A laboratory ion pump has a housing over its magnets. This part closes the end where the high-voltage cable plugs in from below. In mm, x runs from the inlet axis toward this end, y across, z up from the base.

- It is joined for good to a U-shaped cover that ends at x = 116: 135 wide, top at z = 153, outside corner radius 3, sheet 1.5. The cover's end edges are straight above z = 17.
- A 19 mm tube comes out at y = −42, z = 136 and turns down at x = 133.
- Its flange is 34 across, at z = 100 to 107.5. Below hangs a cable disc that spans y = −65 to −19.
- An M4 earth stud points outward at y = −24, z = 115.
- Flange screws, plug and stud must be reachable with the housing on.
- The joined covers slide on along x, past the port.
- Stay within x = 170.
- Indoor use, handling loads only; removed for bakes. 400 a year.

The cover has to hide the pump's end yet leave the port open to hands and tools. I make it a shallow tray, 34.5 mm deep, with one lower corner missing.

The opening takes everything beyond y = −17 and below z = 123, through end, side and bottom lip. The cable disc clears its edge by 2 mm, and the earth stud lies within it. The port flange reaches x = 150, where the end wall would otherwise stand at 149 to 150.5. With the wall cut away there, the cover slides fully home. The opening runs the full depth, so hands and tools also get in from the side.

Above it, a 30 mm hood covers the elbow, with 6 mm over the tube and 6.5 mm beyond it.

Width, top and the 3 mm outside radius match the neighbouring cover, so the joint runs flush. The bottom is at z = 19.5, where that cover's edge is already straight.

At 400 a year, laser cutting and folding 1.5 mm DC01 avoids press tools. The top meets the sides at 0.2 mm seams, and the lip stops 1.5 mm short of the side; neither needs welding. The top's side edges reach 8 mm down: if they ended with their bend, they would be only 3 mm high outside, and a press brake needs about 7 mm in this sheet. The sides end below them, which leaves a notch 3 mm wide and 8 mm high at each upper corner. Paint keeps the steel from rusting; it never sees a bake.

The model, in build123d:

```python
"""Port cover. Its origin lies at x = 150.5, y = 0, z = 19.5 from the inlet axis and the base; the axes run the same way."""

from build123d import *

LENGTH, WIDTH, COVER_TOP = 301, 135, 153
COVER_T, COVER_R = 1.5, 1.5
SEAM = 0.2  # between the top's edges and the sides, which are folded shut, not welded and dressed
TOP_EDGE = 8  # the height of the top's side edges, outside; a press brake needs about 7
RED_END = 116
WHITE_BOTTOM, WHITE_LIP = 19.5, 22
RECESS_Y, RECESS_TOP = 17, 123  # the open corner round the feedthrough
WHITE_L = LENGTH / 2 - RED_END


def bent_strip(corners, thick, radius):
    """The section of bent sheet, from the corners of its middle line and its inside radius."""
    with BuildSketch() as strip:
        with BuildLine():
            FilletPolyline(*corners, radius=radius + thick / 2)
        trace(line_width=thick)
    return strip.sketch


def white_line():
    mid, top = COVER_T / 2, COVER_TOP - WHITE_BOTTOM - COVER_T / 2
    return [(-WHITE_LIP, mid), (-mid, mid), (-mid, top), (-WHITE_L, top)]


def make_end_cover():
    """A tray that opens toward -x. The edges of its top are rolled down to meet its sides."""
    high, bend, mid = COVER_TOP - WHITE_BOTTOM, COVER_R + COVER_T, COVER_T / 2
    side = WIDTH / 2 - mid
    with BuildPart() as cover:
        with BuildSketch(Plane.XZ):  # bottom lip, end and top
            add(bent_strip(white_line(), COVER_T, COVER_R))
        extrude(amount=WIDTH / 2 - bend, both=True)
        with BuildSketch(Plane.XY.offset(bend)):  # sides
            add(bent_strip([(-WHITE_L, -side), (-mid, -side), (-mid, side), (-WHITE_L, side)], COVER_T, COVER_R))
        extrude(amount=high - bend - TOP_EDGE - SEAM, dir=(0, 0, 1))
        with Locations((-WHITE_L, 0)), GridLocations(0, 2 * side, 1, 2):  # they run on down beside the lip
            Box(WHITE_L - bend - SEAM, COVER_T, bend, align=(Align.MIN, Align.CENTER, Align.MIN))
        with BuildSketch(Plane.YZ.offset(-WHITE_L)):  # rolled edges
            with Locations((WIDTH / 2 - bend, high - bend)):
                Circle(bend)
                Circle(COVER_R, mode=Mode.SUBTRACT)
                Rectangle(bend, bend, align=Align.MIN, mode=Mode.INTERSECT)
            with Locations((WIDTH / 2, high - bend)):  # and their straight legs
                Rectangle(COVER_T, TOP_EDGE - bend, align=Align.MAX)
            mirror(about=Plane.YZ)
        extrude(amount=WHITE_L - bend - SEAM, dir=(1, 0, 0))
    return cover.part


with BuildPart() as cover:
    add(make_end_cover())
    with Locations((0, -RECESS_Y)):
        Box(WHITE_L, WIDTH, RECESS_TOP - WHITE_BOTTOM, align=(Align.MAX, Align.MAX, Align.MIN), mode=Mode.SUBTRACT)

result = cover.part
```
